Shaft of a flooded thruster, in salt water. Datum: its rear end.

- Ball bearings, 4 mm bore, pressed on: 0 to 4 mm and 39.5 to 43.5 mm. Each needs a shoulder on the side facing the rotor.
- Rotor core: 5.03 mm bore, 7.5 to 35.5 mm, fitted from the rear; passes 0.45 N m.
- Support bush: 4.1 mm bore, 44.8 to 60.8 mm; touches only in a knock.
- Drive collar: 4 mm bore, from 76.5 mm; its set screw has a 2 mm round point at 80 mm and bears the nut's force.
- Propeller hub: 4.03 mm bore, 83.5 to 98.5 mm. An M4 lock nut, 6.3 mm high, follows and pulls with 375 N.
- Loads: 45 N of thrust either way; 60 N sideways at 91 mm.
- All parts ahead of the rotor go on from the front.
- 2,000 a year.

The sideways knock governs. The bush props the shaft at 60.8 mm, so 60 N acts over 30.2 mm and puts about 290 MPa into a 3.98 mm section. Soft 316 would bend; hard-drawn 316 bar yields at 500 MPa and still suits salt water. I turn it between collet and tailstock and grind the fits.

Diameters rise from both ends to a 6 mm collar at 35.5 to 39.5 mm, which stops the core on one side and the front bearing on the other. The core's seat is 5 mm, and its rear end is the rear bearing's shoulder. Over the last 5 mm before the collar a straight knurl of 5.1 mm bites into the core and takes the torque.

The journals are 4.005 mm for a press fit. Ahead of them the shaft drops to 3.98 mm, so collar and hub slide on. A seat 2.1 mm across, its floor 1.15 mm from the axis, gives the screw's point a wall to push on. The M4 thread starts 2 mm inside the hub, so the nut always clamps.

The part in build123d (millimetres):

```python
"""Shaft. z = 0 is the rear end; the set screw's seat faces +x.
The constants ending in _Z count from the thruster's tail, 3 mm behind the shaft's rear end."""

import math
from build123d import *

LEAD_IN = 0.3
COVER_L = 7
SHEET_PITCH = 0.36  # stacking factor 0.97
SHEETS = 75
STACK_L = SHEETS * SHEET_PITCH
STACK_Z = 11
ROTOR_L = 28
BEARING_W = 4
SHAFT_D = 4
JOURNAL_D = SHAFT_D + 0.005  # k5
SHAFT_SLIP_D = SHAFT_D - 0.02
CORE_SEAT_D = 5  # its end is the rear bearing's shoulder
KNURL_D = CORE_SEAT_D + 0.1  # straight knurl under the front end of the core
KNURL_L = 5
COLLAR_D = 6  # stops the core and the front bearing
COLLAR_L = 4
SHAFT_TIP_Z = 109.5
THREAD_L = 10  # M4
THREAD_CHAMFER = 0.5
POINT_SEAT = (2.1, 1.15)  # drilled for the set screw's dog point: across, floor from the axis
DOG_Z = 79.5
DOG_L = 7
STACK_MID_Z = STACK_Z + STACK_L / 2
ROTOR_Z = STACK_MID_Z - ROTOR_L / 2
COLLAR_Z = ROTOR_Z + ROTOR_L
REAR_BEARING_Z = COVER_L - BEARING_W
FRONT_BEARING_Z = COLLAR_Z + COLLAR_L
SHAFT_Z = REAR_BEARING_Z
SET_SCREW_Z = DOG_Z + DOG_L / 2
SHAFT_L = SHAFT_TIP_Z - SHAFT_Z
UP = (Align.CENTER, Align.CENTER, Align.MIN)


def polar(radius, angle, z):
    return Vector(radius * math.cos(math.radians(angle)), radius * math.sin(math.radians(angle)), z)


def radial_plane(radius, angle, z):
    """Faces outward at that place; its y runs along the shaft."""
    return Plane(polar(radius, angle, z), x_dir=polar(1, angle + 90, 0), z_dir=polar(1, angle, 0))


def rim(part, diameter, z):
    """The circular edge of that diameter about the axis, at that height."""
    return [e for e in part.edges().filter_by(GeomType.CIRCLE) if abs(e.radius - diameter / 2) < 1e-4 and (e.arc_center - Vector(0, 0, z)).length < 1e-4]


def shaft_steps():
    """Diameters along the shaft, from its rear end: rear journal, core seat, knurl, collar, front journal, output, thread."""
    ends = [z - SHAFT_Z for z in (SHAFT_Z, COVER_L, COLLAR_Z - KNURL_L, COLLAR_Z, FRONT_BEARING_Z, FRONT_BEARING_Z + BEARING_W, SHAFT_TIP_Z - THREAD_L, SHAFT_TIP_Z)]
    return list(zip((JOURNAL_D, CORE_SEAT_D, KNURL_D, COLLAR_D, JOURNAL_D, SHAFT_SLIP_D, SHAFT_D), ends, ends[1:]))


with BuildPart() as shaft:
    for diameter, z0, z1 in shaft_steps():
        with Locations((0, 0, z0)):
            Cylinder(diameter / 2, z1 - z0, align=UP)
    chamfer(rim(shaft, JOURNAL_D, 0), LEAD_IN)
    chamfer(rim(shaft, SHAFT_D, SHAFT_L), THREAD_CHAMFER)
    with Locations(radial_plane(POINT_SEAT[1], 0, SET_SCREW_Z - SHAFT_Z)):
        Cylinder(POINT_SEAT[0] / 2, SHAFT_D, align=UP, mode=Mode.SUBTRACT)

result = shaft.part
```
